An air cylinder that works a gripper's jaw rocks on two side pins, and one of these blocks supports each pin. The pin is 16 mm thick and turns in a flanged bush of 18 mm outside diameter and 17 mm length; its axis lies 45 mm above a flat plate. That plate has two holes for M8 screws, which come up from below, 16 mm to either side of the pin's axis. The cylinder pushes and pulls along the plate with 1,870 N, shared by two blocks. With four in a gripper, 1,200 are made a year.

Half the cylinder's force, 935 N, acts 45 mm up and tips the block with 42 N·m. A 50 mm long foot answers that: about its edge the far screw has a lever of 41 mm, so it pulls with about 1 kN, little for an M8. The block is a plain rectangle, 50 × 25 × 65 mm, sawn from 6061-T6 flat bar, so only holes remain to be made.

The bore is reamed to 18 mm for the pressed bush, with 11 mm of metal above it and 16 mm at each side. Its 25 mm length holds the whole bush behind the flange. The two M8 threads are 18 mm deep from the foot, and their drilled ends stop 14 mm below the bore. A jig places bore and threads together, because two blocks must line up on one cylinder. Tumbling and anodising finish it.

The part in OpenSCAD (millimetres):

```openscad
// Trunnion block.

$fn = 96;

REAM_LEAD = 0.5;  // lead-in chamfer of every reamed hole
PITCH = 1.25;  // M8
ADAPTER = [260, 230, 150];
TRUNNION_Z = -105;
TRUNNION_BLOCK = [50, 25, 65];
BLOCK_HEIGHT = TRUNNION_Z + ADAPTER[2];
BUSH = 18;
eps = 0.01;

// Holes have their mouth at the origin and run down along -Z.

// A reamed through hole with a lead-in chamfer.
module ream(d, depth) {
    translate([0, 0, -depth - eps])
        cylinder(d = d, h = depth + 2 * eps);
    translate([0, 0, -REAM_LEAD])
        cylinder(r1 = d / 2, r2 = d / 2 + REAM_LEAD + eps, h = REAM_LEAD + eps);
}

// A tapped hole is drilled three pitches deeper than its thread.
module tap(d, pitch, depth) {
    translate([0, 0, -depth])
        cylinder(d = d, h = depth + eps);
    translate([0, 0, -depth - 3 * pitch])
        cylinder(d = d - pitch, h = depth + 3 * pitch + eps);
}

difference() {
    translate([-TRUNNION_BLOCK[0] / 2, -TRUNNION_BLOCK[1] / 2, 0])
        cube(TRUNNION_BLOCK);

    translate([0, -TRUNNION_BLOCK[1] / 2, BLOCK_HEIGHT])
        rotate([90, 0, 0])
            ream(BUSH, TRUNNION_BLOCK[1]);

    for (x = [-16, 16])
        translate([x, 0, 0])
            rotate([180, 0, 0])
                tap(8, PITCH, 18);
}
```
